A camera housing has to ride on a robot's wrist bracket, and this part links the two; sizes are in mm from the wrist's axis, with z ahead along the hand and y up. The bracket's cheeks stand 37.3 apart inside and take M3 screws from outside at (y 9.2, z 44.5) and (y 7.3, z 18.3) on both sides. The housing rests on a flat at y 16.5, with M3 screws from below at x ±8, z 35. Between the cheeks lies a servo whose top is at y 11 from z 24 to 51, and behind it the forearm swings up, reaching z 19 at the height of the flat. It ends in the wrist servo, which is 26.7 wide and carries on the wrist's axis, at each side, a 20 mm horn that reaches the cheek. The camera and its housing are light, but students will knock them; 2,000 are needed a year.

The housing needs a bridge across the bracket, so the mount is an upturned channel that fits between the cheeks with 0.2 mm of play. It is laser-cut and folded from 1.52 mm 5052 and anodised black.

The flat web lies 4 mm above the servo, which leaves room for the 2.4 mm heads of the housing's screws. It starts at z 24, 5 mm clear of the forearm when the wrist is bent right back.

The side flanges run on behind the web to z 13.5, to reach the rear screws. With the screws 26 mm apart, a knock on the camera does not rock the mount.

No spanner fits inside the bracket. Clinch nuts are therefore pressed into the flanges, in 4.2 mm holes drilled in a jig after folding, so that they meet the bracket's holes.

The model, in FreeCAD:

```python
"""Camera mount."""

import math

import FreeCAD as App
import Part
from FreeCAD import Vector

SHEET, BEND_R = 1.52, 1.6  # thickness, and radius inside a bend
BEND_OUT = SHEET + BEND_R
CLEAR_M3 = 3.4
FOLD_PLAY = 0.2  # the mount is folded so much narrower than the gap between the cheeks; its screws draw the walls together
CLINCH = {3: (4.2, 6.3, 1.5), 4: (5.4, 7.9, 2)}  # thread: hole, body, height
HORN_RISE = 5.3  # the horn's face above the wrist servo
SERVO_H = 26.7
FORK = SERVO_H / 2 + HORN_RISE  # half the width over the horns, which is half the gap between the cheeks
MOUNT_SCREWS = [(9.2, 44.5), (7.3, 18.3)]
MOUNT_TOP, MOUNT_EDGE, MOUNT_FRONT, MOUNT_REAR, MOUNT_TAIL = 16.5, 2.5, 49.5, 24, 13.5
MOUNT_SIDE = FORK - FOLD_PLAY / 2
HOUSING_SCREWS = [(8, 35), (-8, 35)]


def mirrored(half):
    """A whole outline from its right half."""
    return [*half, *[(-x, y) for x, y in reversed(half)]]


def rounded(points, radii):
    """Face of a polygon with a radius at each corner, 0 for a sharp one."""
    arcs, ends = [], []
    for k, (p, r) in enumerate(zip(points, radii)):
        if r == 0:
            arcs.append(None)
            ends.append((p, p))
            continue
        u = (points[k - 1] - p).normalize()
        v = (points[(k + 1) % len(points)] - p).normalize()
        half = u.getAngle(v) / 2
        start, end = p + u * (r / math.tan(half)), p + v * (r / math.tan(half))
        middle = p + (u + v).normalize() * (r / math.sin(half) - r)
        arcs.append(Part.Arc(start, middle, end).toShape())
        ends.append((start, end))
    edges = []
    for k, arc in enumerate(arcs):
        if arc:
            edges.append(arc)
        edges.append(Part.LineSegment(ends[k][1], ends[(k + 1) % len(ends)][0]).toShape())
    return Part.Face(Part.Wire(edges))


def holes(places, d, depth, way):
    """Cylinders that start at the places and run along the way."""
    return [Part.makeCylinder(d / 2, depth, p, way) for p in places]


def folded(*corners):
    """Section of a folded sheet. The corners run along one face, and the metal lies to their left."""
    points = [Vector(x, y, 0) for x, y in corners]
    ways = [(b - a).normalize() for a, b in zip(points, points[1:])]
    lefts = [Vector(-w.y, w.x, 0) for w in ways]
    mitres = [lefts[0], *[(a + b) * (1 / (1 + a.dot(b))) for a, b in zip(lefts, lefts[1:])], lefts[-1]]
    others = [p + m * SHEET for p, m in zip(points, mitres)]
    radii, other_radii = [0], [0]
    for a, b in zip(ways, ways[1:]):
        outer_first = a.cross(b).z > 0
        radii.append(BEND_OUT if outer_first else BEND_R)
        other_radii.append(BEND_R if outer_first else BEND_OUT)
    radii.append(0)
    other_radii.append(0)
    return rounded([*points, *reversed(others)], [*radii, *reversed(other_radii)])


section = folded(*mirrored([(MOUNT_SIDE, MOUNT_EDGE), (MOUNT_SIDE, MOUNT_TOP)]))
section.translate(Vector(0, 0, MOUNT_TAIL))
mount = section.extrude(Vector(0, 0, MOUNT_FRONT - MOUNT_TAIL))

# the flanges run on behind the web, beside the wrist servo
tail = MOUNT_TOP - BEND_OUT - 1.2
corners = [(MOUNT_EDGE, MOUNT_FRONT), (MOUNT_EDGE, MOUNT_TAIL), (tail, MOUNT_TAIL), (tail, MOUNT_REAR)]
corners += [(MOUNT_TOP + 1, MOUNT_REAR), (MOUNT_TOP + 1, MOUNT_FRONT)]
side = rounded([Vector(-FORK - 1, y, z) for y, z in corners], [2, 2, 2, 1, 0, 0])
mount = mount.common(side.extrude(Vector(2 * (FORK + 1), 0, 0)))

mount = mount.cut(holes([Vector(-FORK, y, z) for y, z in MOUNT_SCREWS], CLINCH[3][0], 2 * FORK, Vector(1, 0, 0)))
mount = mount.cut(holes([Vector(x, MOUNT_TOP, z) for x, z in HOUSING_SCREWS], CLEAR_M3, SHEET, Vector(0, -1, 0)))

result = mount
Part.show(result)
```
